A glass code disc, 33 mm across with a 12.4 mm bore and 1 mm thick, has to ride on the rear end of a servo motor's shaft, and this hub carries it, 20,000 a year. The shaft's stub is 5.99 mm in diameter and 14.1 mm long; from its shoulder, the disc's front face belongs at 2.1 mm, with a lamp 4.7 mm across shining through it at 13.5 mm radius from 1 mm in front, a fixed circuit board with a 13.4 mm hole lies from 4.8 to 6.4 mm and carries a glass mask that reaches forward to 3.3 mm, 0.2 mm from the disc, and the cover begins at 16.6 mm. The disc must be centred within 0.005 mm, and its height and angle are adjusted and then locked with the board already in place, to hold against starts of 166,000 rad/s².

Adjustment comes after the board, so the hub has to reach through it. I turn it from free-cutting brass C360, 13 mm long, with a 12 mm neck that clears the board's hole by 0.7 mm a side.

The disc lies on a 19 mm flange, 1.5 mm thick, whose rim stays 1.6 mm inside the lamp. With the disc at its height the hub stands 0.6 mm off the shaft's shoulder, so it can move both ways. The disc's bore is 0.2 mm a side larger than the neck; its track is centred by eye under a microscope and glued, and does not depend on that fit. It does depend on the hub's own: the bore has 0.01 mm of play on the stub, and the set screws push the hub 0.005 mm to one side, which is all that the disc is allowed. So while the disc is centred, the hub is locked on an arbor of the stub's size by screws in the same two holes, and the offset is centred out.

The reamed 6 mm bore is more than twice as long as it is wide, which keeps the disc square. Two M3 set screws, 90° apart and 10 mm from the front face, lock it from above the board. Disc and hub have about 6.4e-7 kg m² between them, so the hardest start asks only 0.11 N m of the screws.

The part in FreeCAD (millimetres):

```python
"""Encoder hub. z = 0 is its front face, 0.6 mm behind the shaft's shoulder when the disc is at its height; z points to the rear."""

import FreeCAD as App
import Part
from FreeCAD import Vector

M3 = 3
SHAFT_CHAMFER = 0.3
HUB_BORE, HUB_D, HUB_L = 6, 12, 13  # it stands out through the board, where it is set for gap and pole angle
HUB_FLANGE_D, HUB_FLANGE_T = 19, 1.5
SET_SCREW_AT, SET_SCREW_ANGLES = 10, (0, 90)  # from the hub's front face; about its axis, from x


def half_section(*points):
    """A face of (radius, z) points to revolve."""
    corners = [Vector(r, 0, z) for r, z in points]
    return Part.Face(Part.makePolygon(corners + corners[:1]))


bore, neck, flange, c = HUB_BORE / 2, HUB_D / 2, HUB_FLANGE_D / 2, SHAFT_CHAMFER
hub = half_section((bore + c, 0), (flange, 0), (flange, HUB_FLANGE_T), (neck, HUB_FLANGE_T), (neck, HUB_L - c), (neck - c, HUB_L), (bore, HUB_L), (bore, c)).revolve(Vector(0, 0, 0), Vector(0, 0, 1), 360)
for a in SET_SCREW_ANGLES:
    screw_hole = Part.makeCylinder(M3 / 2, HUB_D, Vector(0, 0, SET_SCREW_AT), Vector(1, 0, 0))
    hub = hub.cut(screw_hole.rotated(Vector(0, 0, 0), Vector(0, 0, 1), a))

result = hub
Part.show(result)
```
